A satellite positioning antenna on a crop-spraying drone must stand 45 to 60 mm above a flat aluminium plate. The antenna weighs 45 g, is 44 mm across and 56 mm high, and has an M12 stud 12 mm long under its centre, where its cable also leaves. In the plate, on the same axis, are a 26 mm cable hole and two 4.5 mm holes, 18 mm to either side, for M4 screws from below. Someone will knock the antenna's top with up to 50 N. It lives in sun, rain and chemical drift; we need 600 a year.

The part is a hollow post, round about the antenna's axis, so I turn it from acetal, in a UV-stabilised grade with carbon black, as plain acetal chalks and cracks in the sun. That grade shrugs off spray, needs no coating and takes threads well. It is 54 mm high.

A 24 mm bore runs up 40 mm for the cable and leaves a 14 mm thick top, whose M12 thread takes the stud over its full length. The foot is 50 mm across. Its wall is therefore 13 mm thick, enough for two M4 threads 10 mm deep.

A 50 N knock at the antenna's top, 110 mm up, is 5.5 N m. Across the 25 mm from the screws' line to the foot's edge that pulls with 220 N, or 110 N a screw, which is light for such threads.

Above the foot the body is milled to 52 mm, leaving a 9 mm rib on each side, and the top tapers to 48 mm.

The part in FreeCAD (millimetres):

```python
"""Antenna base."""

import FreeCAD as App
import Part
from FreeCAD import Vector

Z = Vector(0, 0, 1)
SIDES = (1, -1)
PITCH = {3: 0.5, 4: 0.7, 5: 0.8, 6: 1.0, 8: 1.25, 10: 1.5, 12: 1.75, 16: 1.5}  # M16 is a fine thread


def tapped(at, along, size, thread):
    """A metric thread of that length, drilled two pitches deeper."""
    d = round((size - PITCH[size]) * 10 + 0.01) / 10
    depth = thread + 2 * PITCH[size]
    mouth = at - along
    drill = Part.makeCylinder(d / 2, depth + 1, mouth, along)
    return drill.fuse(Part.makeCylinder(size / 2, thread + 1, mouth, along))


ANTENNA_BASE_H = 54
ANTENNA_SCREW = 18
ANTENNA_BASE_HOLES = [tapped(Vector(s * ANTENNA_SCREW, 0, 0), Z, 4, 10) for s in SIDES]


def turned(profile):
    """Revolves a profile of (radius, z) about z."""
    points = [Vector(0, r, z) for r, z in profile]
    face = Part.Face(Part.makePolygon(points + points[:1]))
    return face.revolve(Vector(0, 0, 0), Z, 360)


ANTENNA_BASE_PROFILE = [(12, 0), (25, 0), (25, 10), (30, 14), (30, ANTENNA_BASE_H - 12), (24, ANTENNA_BASE_H), (6, ANTENNA_BASE_H), (6, ANTENNA_BASE_H - 14), (12, ANTENNA_BASE_H - 14)]
ANTENNA_BODY_D, ANTENNA_RIB = 52, 9

base = turned(ANTENNA_BASE_PROFILE)

# a rib is left on each side
body = Part.makeCylinder(ANTENNA_BODY_D / 2, ANTENNA_BASE_H)
ribs = Part.makeBox(2 * ANTENNA_BODY_D, ANTENNA_RIB, ANTENNA_BASE_H, Vector(-ANTENNA_BODY_D, -ANTENNA_RIB / 2, 0))
body = body.fuse(ribs).removeSplitter()
corners = [
    e for e in body.Edges
    if abs(e.CenterOfMass.x) < ANTENNA_BODY_D / 2 and abs(abs(e.CenterOfMass.y) - ANTENNA_RIB / 2) < 0.01
]
body = body.makeFillet(6.5, corners)

base = base.common(body)
base = base.cut(ANTENNA_BASE_HOLES).removeSplitter()

result = base
Part.show(result)
```
